- Last gear in a solar toy car: it turns the front axle, a plain 2 mm steel shaft 22.5 mm above the ground.
- Needs a 6 to 1 reduction from a 10-tooth nylon gear, module 0.5, 20 degrees, profile shift +0.3, at centres of 17.5 mm.
- Measured along the axle from the motor holder's face, the nylon teeth are free from 3 to 7 mm. A larger gear on the same shaft ends at 3 mm and overlaps this one from the side. A plate stands at 10 mm.
- Both shafts have end play: together they can bring this gear and the larger one 0.6 mm closer, measured along the axle.
- Must stay 5 mm off the ground.
- Torque 8.7 mN m at starting, 189 rpm running, no grease. The maker presses it on; 20,000 a year.

Six times ten gives 60 teeth. A shift of -0.3 balances the small gear's +0.3, so the pair runs at exactly 17.5 mm. It also trims the tips to 30.7 mm across, and 7.1 mm stays free above the ground.

Acetal suits a dry mesh with nylon. It is moulded through three pin gates on the web, to keep the disc round.

The tooth force is only 8.7 / 15 = 0.6 N, so a 1.5 mm face is plenty. It runs from 4.2 to 5.7 mm, 1.2 mm from the larger gear.

Such a thin disc would hold poorly on a plain shaft. A hub, 5 mm across, therefore makes the 1.95 mm bore 4.5 mm long. At its loosest the fit should still pass some 30 N mm, an estimate to be tested, against the 8.7 needed.

The model, in CadQuery:

```python
"""Axle gear. z = 0 is its flat face, 4.2 mm from the motor holder's face; the hub points away from the holder."""

from math import acos, cos, pi, radians, sin, tan
import cadquery as cq

press_bore = 1.95  # 0.05 tight on a plain shaft
lead_in = 0.3
draft = 1
edge_r = 0.4
module, pressure_angle = 0.5, 20
axle_teeth = 60
small_shift = 0.3  # plus on the small gear, minus on the axle gear
thinning = 0.03  # off each tooth
gear_face = 1.5
gear_hub_d, gear_hub_length = 5, 4.5


def polar(r, angle):
    return r * cos(angle), r * sin(angle)


def gear_outline(teeth, shift=0):
    """Involute teeth with round roots; one tooth points along +x."""
    alpha = radians(pressure_angle)
    pitch_r = module * teeth / 2
    base_r = pitch_r * cos(alpha)
    tip_r = pitch_r + module * (1 + shift)
    foot_r = pitch_r - module * (1 - shift)  # outside the base circle on this gear
    root_r = foot_r - module / 4

    def half_tooth(r):
        roll = acos(base_r / r)
        return (pi / 2 + 2 * shift * tan(alpha) - thinning / module) / teeth + tan(alpha) - alpha - tan(roll) + roll

    radii = [foot_r + (tip_r - foot_r) * share for share in (0, 0.15, 0.4, 0.7, 1)]
    step = 2 * pi / teeth
    foot = half_tooth(foot_r)
    outline = cq.Workplane("XY").moveTo(*polar(foot_r, -foot))
    for k in range(teeth):
        middle = k * step
        rising = [polar(r, middle - half_tooth(r)) for r in radii]
        falling = [polar(r, middle + half_tooth(r)) for r in reversed(radii)]
        outline = (
            outline.spline(rising[1:], includeCurrent=True)
            .threePointArc(polar(tip_r, middle), falling[0])
            .spline(falling[1:], includeCurrent=True)
            .threePointArc(polar(root_r, middle + step / 2), polar(foot_r, middle + step - foot))
        )
    return outline.close()


hub = cq.Workplane("XY").circle(gear_hub_d / 2).extrude(gear_hub_length, taper=draft)

# A hole along z, with a lead-in at its lower end
bore_r = press_bore / 2
bore = (
    cq.Workplane("XZ")
    .polyline([
        (0, 0),
        (bore_r + lead_in, 0),
        (bore_r, lead_in),
        (bore_r, gear_hub_length),
        (0, gear_hub_length),
    ])
    .close()
    .revolve(360, (0, 0), (0, 1))
)

# The circle where the hub meets the gear's face
hub_foot = cq.selectors.BoxSelector(
    (-gear_hub_d, -gear_hub_d, gear_face - 0.1),
    (gear_hub_d, gear_hub_d, gear_face + 0.1),
    boundingbox=True,
)

result = (
    gear_outline(axle_teeth, -small_shift)
    .extrude(gear_face)
    .union(hub)
    .edges(hub_foot)
    .fillet(edge_r)
    .cut(bore)
)
```
